- A robotic hand's hard PLA palm needs a grip surface. Four fingertips press objects into it with about 9 N in all.
- Datum: the line where the wrist plane meets the seam with the back cover; x out of the palm, y toward the thumb, z up. The seam leans back 10°.
- Palm skin at z = 19, 56 and 86: from y = −35, −36 and −36 to 43, 48 and 49; 23, 22 and 20 mm before the seam. A 40° bevel cuts its top.
- The thumb's base, 26.6 mm wide, runs 26 mm inward from (11, 44.5, 35.3), sloping 12° down. It unscrews, so it must stay free.
- A 2 mm cord channel runs inside the palm from (11, 9, 9) to (18, 23, 30) and must stay closed.
- The outer surface continues the palm's skin. The back cover must come off freely.
- PLA softens near 60 °C. 150 a year.

Smooth objects need a soft, high-friction face, so the pad is urethane rubber of Shore A 30. It is cast on the printed palm and cures cold, because hot curing would soften the PLA.

The pad is 2.45 mm thick and lies in a recess, flush with the palm's skin. A radius of 0.8 mm runs round the recess's floor, except beside the thumb's base and the cord channel's spine, where the corner is sharp, and across the top, where the floor runs out at the bevel and has no wall. The side edges stop 3.3 mm before the seam: the hard rim left there lets the mould part at the seam and keeps rubber away from the back cover.

Round the thumb's base the pad stays 3 mm clear, so the base can be unscrewed without cutting rubber. Over the cord channel it gives way to a printed spine 4 mm across, which keeps 1 mm of plastic round the 2 mm bore.

The part in CadQuery (millimetres):

```python
"""Palm pad. The brief's datum lies at (7, 0, 34) here; the axes point the same ways."""

import math
import cadquery as cq

LIGAMENT_X, LIGAMENT_HALF = -11, 0.6  # middle plane of the ligaments, half their thickness
FLEX = 1.7
CORD_D = 0.5
CORD_WAY = 2
THUMB_HINGE, THUMB_LEAN = (18, 44.5, 69.3), 12
MOUND_HALF = 13.3
MOUND_END = -26
MOUND_DOWEL = (1.9, -20.5)
MOUND_CORD = 7.3
WRIST, SEAM_X, SEAM_LEAN = 34, 7, 10
HAND_ROWS = [  # z, little finger's side, thumb's side, depth behind and before the seam, fullness of the back's two corners
    (32, -27, 27.5, 24, 11.5, 3.2, 3.8), (34, -28.5, 30, 25.3, 13.5, 3.2, 3.8), (41, -32.5, 37, 28.6, 19, 2.9, 3.8), (46, -34.2, 40, 29.9, 21.5, 2.7, 3.7),
    (53, -35.4, 42.5, 30.2, 23.3, 2.6, 3.4), (62, -36.1, 44.5, 29.7, 23.5, 2.6, 3.4), (75, -36.4, 47, 28.2, 22.5, 2.6, 3.6), (90, -36.4, 48, 25.8, 21.5, 2.6, 3.7),
    (105, -36.1, 48.5, 23.2, 21, 2.7, 3.9), (120, -35.5, 48.5, 20.6, 20, 2.8, 4.4), (140, -34.4, 47.5, 17.6, 18, 3, 5)]
PALM_FULLNESS = 3.2
KNUCKLE_ARC = [(-45, 130.8), (-24.7, 134), (-4.7, 135.8), (15.3, 136.4), (35.3, 135.6), (58, 132.5)]
PALM_BEVEL = 40
SHOULDER_TOP, SHOULDER_CORNER, SHOULDER_Y, SHOULDER_ROUND = 131.9, (-8.2, 131.3), -32.8, 0.6  # of the palm, beside the little finger
PAD_THICKNESS = 2.45
PAD_ROUND = 0.8
PAD_RIM, PAD_BOTTOM = 3.3, 9.3
SHELF_START = 115
TURNING_DOWELS = [(-1.1, 8), (7.5, 8)]
TURNING_X = (11.5, 12.6)
DOWEL_D = 3
DECK = cq.Location((SEAM_X, 0, WRIST), (0, 1, 0), -SEAM_LEAN)
THUMB_BASE = cq.Location(THUMB_HINGE, (1, 0, 0), THUMB_LEAN - 90)
SHELF_X = LIGAMENT_X + LIGAMENT_HALF


def tan(degrees):
    return math.tan(math.radians(degrees))


def spot(at, *point):
    return cq.Vector(*(at * cq.Location(point)).toTuple()[0])


def seam(z):
    return SEAM_X - (z - WRIST) * tan(SEAM_LEAN)


def section(z, y0, y1, back, mid, front, n_little, n_thumb, n_front):
    """A rounded outline, widest at x = mid. n: 2 is an ellipse's corner, 4 a full one."""
    points = []
    for k in range(36):
        c, s = math.cos(math.radians(10 * k)), math.sin(math.radians(10 * k))
        n = n_front if c > 0 else n_thumb if s > 0 else n_little
        r = (abs(c) ** n + abs(s) ** n) ** (-1 / n)
        points.append(cq.Vector(mid + r * c * (front - mid if c > 0 else mid - back), (y0 + y1) / 2 + r * s * (y1 - y0) / 2, z))
    return cq.Wire.assembleEdges([cq.Edge.makeSpline(points, periodic=True, parameters=list(range(37)))])


def eased(rows, count):
    """Rows at even steps, on curves through the given ones that never overshoot them."""
    steps = [math.dist(a, b) for a, b in zip(rows, rows[1:])]
    rates = [[(v - u) / h for u, v in zip(a, b)] for a, b, h in zip(rows, rows[1:], steps)]
    slopes = [rates[0], *([2 * p * q / (p + q) if p * q > 0 else 0 for p, q in zip(a, b)] for a, b in zip(rates, rates[1:])), rates[-1]]
    for i in range(count):
        s, k = i * sum(steps) / (count - 1), 0
        while k < len(steps) - 1 and s > steps[k]:
            s, k = s - steps[k], k + 1
        t, h = s / steps[k], steps[k]
        yield [(1 + 2 * t) * (1 - t) ** 2 * a + t * (1 - t) ** 2 * h * p + t * t * (3 - 2 * t) * b + t * t * (t - 1) * h * q
               for a, b, p, q in zip(rows[k], rows[k + 1], slopes[k], slopes[k + 1])]


def hand_skin(inset=0):
    return cq.Workplane(obj=cq.Solid.makeLoft([
        section(z, y0 + inset, y1 - inset, seam(z) - back + inset, seam(z), seam(z) + front - inset, n1, n2, PALM_FULLNESS)
        for z, y0, y1, back, front, n1, n2 in eased(HAND_ROWS, 20)]))


def side_profile(points, y):
    """An outline in x and z, extruded across y."""
    return cq.Workplane("XZ", origin=(0, max(y), 0)).polyline(points).close().extrude(abs(y[1] - y[0]))


def corner(*point):
    """Selects the edge whose middle is at the point."""
    return cq.selectors.NearestToPointSelector(point)


CORD_TURN = (DOWEL_D + CORD_D) / 2 + 0.15  # radius of a cord round a dowel
THUMB_POSTS = [*[DECK * cq.Location((x, *p)) for x, p in zip(TURNING_X, TURNING_DOWELS)], THUMB_BASE * cq.Location((MOUND_CORD, *MOUND_DOWEL))]
THUMB_TURNS = (324, 224)  # where the thumb's cord leaves the second post and meets the third
THUMB_RUN = [spot(post * cq.Location((0, 0, 0), (1, 0, 0), a), 0, CORD_TURN, 0) for post, a in zip(THUMB_POSTS[1:], THUMB_TURNS)]


def above_knuckles(drop, x, length, lean=0):
    """All that lies above the knuckles' arc, lowered by drop: extruded from x toward the palm, and leaning down."""
    profile = (
        cq.Workplane("YZ", origin=(x, 0, 0))
        .spline([(y, z - drop) for y, z in KNUCKLE_ARC])
        .lineTo(KNUCKLE_ARC[-1][0], 200)
        .lineTo(KNUCKLE_ARC[0][0], 200)
        .close()
    )
    face = cq.Face.makeFromWires(profile.val())
    return cq.Solid.extrudeLinear(face, cq.Vector(1, 0, -tan(lean)).normalized() * length)


def palm_bevel():
    return above_knuckles(FLEX - 0.1 - 2 * tan(PALM_BEVEL), SHELF_X - 2, 70, PALM_BEVEL)


def palm_shoulder(hand):
    """The palm's side runs on a little past the seam before it falls with the bevel, and its edge is blended."""
    (x, z), low = SHOULDER_CORNER, SHELF_START

    def is_upper(edge):
        p = edge.Center()
        return p.z > low + 1 and p.x > seam(p.z) + 0.1 and p.y < -21

    profile = (
        side_profile([(seam(low), low), (seam(SHOULDER_TOP), SHOULDER_TOP), (x, z), (x + (z - low) / tan(PALM_BEVEL), low)], (-60, -20))
        .edges(corner(x, -40, z)).fillet(1.5)
    )
    return (
        hand.intersect(profile)
        .faces("%BSPLINE").edges().filter(is_upper).fillet(SHOULDER_ROUND)  # its upper edges
        .cut(cq.Workplane().box(60, -SHOULDER_Y, 141 - low, centered=False).translate((-30, SHOULDER_Y, low - 1)))
    )


def palm_form():
    """The palm and its pad as one body."""
    hand = hand_skin()
    return (
        hand
        .intersect(side_profile([(SEAM_X, WRIST), (40, WRIST), (40, 139), (SHELF_X, 139), (SHELF_X, WRIST + (SEAM_X - SHELF_X) / tan(SEAM_LEAN))], (-60, 60)))
        .cut(cq.Workplane(obj=palm_bevel()))
        .union(palm_shoulder(hand))
    )


def palm_pad_room():
    blank = (
        side_profile([(PAD_RIM, PAD_BOTTOM), (30, PAD_BOTTOM - 0.7), (30, 106), (PAD_RIM, 87.4)], (-60, 60))
        .edges(corner(PAD_RIM, 0, PAD_BOTTOM)).fillet(5)
        .edges(corner(PAD_RIM, 0, 87.4)).fillet(1)
    )
    mound = (
        cq.Workplane("YZ", origin=(-30, 0, 0))
        .polyline([(-MOUND_HALF - 3, 20), (-MOUND_HALF - 3, MOUND_END - 3), (50, MOUND_END - 3), (50, 20)]).close()
        .extrude(60)
        .edges(corner(0, -MOUND_HALF - 3, MOUND_END - 3)).fillet(9)
    )
    spine = cq.Solid.makeCylinder((CORD_WAY + 2) / 2, 30, THUMB_RUN[0], THUMB_RUN[1] - THUMB_RUN[0])
    return (
        cq.Workplane(obj=blank.val().moved(DECK))
        .cut(hand_skin(PAD_THICKNESS))
        .faces("%BSPLINE").edges().sort(lambda e: e.Center().z)[:2].fillet(PAD_ROUND)  # round the recess's floor; the edges that the next two cuts make stay sharp
        .cut(cq.Workplane(obj=mound.val().moved(THUMB_BASE)))  # bare round the thumb's base
        .cut(cq.Workplane(obj=spine))  # spine over the thumb cord's channel
    )


form = palm_form()
room = palm_pad_room()

result = form.intersect(room)
```
